This piece sets how tightly a laboratory stopcock's tapered plug sits in its body. It runs on the plug's PTFE tail, threaded M8 × 1.25 with a flat along one side, which stands 19 mm out from the washer's outer face, the datum. Between washer and nut lies an O-ring of 8 mm bore and 2.5 mm cord, to be squeezed to 2 mm with about 66 N and covered over its full width. The setting is made by fingers, trimmed as the taper wears and slackened before steaming at 121 °C, so the thread must neither seize nor strip; 4,500 a year are wanted.

The thread is slackened for every steaming, and its mate is PTFE. A nut of PTFE grows with the tail and cannot seize on it, so I turn it from PTFE rod and tap it M8 × 1.25.

PTFE is weak, so the thread is long: 16 mm, twice its diameter. Counting half of the thread's cylinder as material, less a fifth for the tail's flat, 0.8 × π × 8 × 16 / 2 = 161 mm² carries 66 N at 0.41 MPa. With the ring squeezed to 2 mm, the nut ends 18 mm from the washer and leaves 1 mm of tail showing.

The outside is a plain 16 mm cylinder for the fingers. With 0.8 mm chamfers its end face is still 14.4 mm across, which covers the 13 mm O-ring. Small chamfers at both mouths of the thread help it start, and either end can go first.

The part in FreeCAD (millimetres):

```python
"""Plug nut. z starts at its outer end, 18 mm from the washer's outer face when set, and runs toward the washer."""

import FreeCAD as App
import Part
from FreeCAD import Vector

MOUTH = 0.2  # chamfer at a tapped mouth
TAIL_D = 8
NUT_D, NUT_L = 16, 2 * TAIL_D


def outline(points):
    """A closed face in the XZ plane through the corners."""
    corners = [Vector(x, 0, z) for x, z in points]
    return Part.Face(Part.makePolygon(corners + corners[:1]))


NUT = [(NUT_D / 2 - 0.8, 0), (NUT_D / 2, 0.8), (NUT_D / 2, NUT_L - 0.8), (NUT_D / 2 - 0.8, NUT_L),
       (TAIL_D / 2 + MOUTH, NUT_L), (TAIL_D / 2, NUT_L - MOUTH), (TAIL_D / 2, MOUTH), (TAIL_D / 2 + MOUTH, 0)]

nut = outline(NUT).revolve(Vector(0, 0, 0), Vector(0, 0, 1), 360)

result = nut
Part.show(result)
```
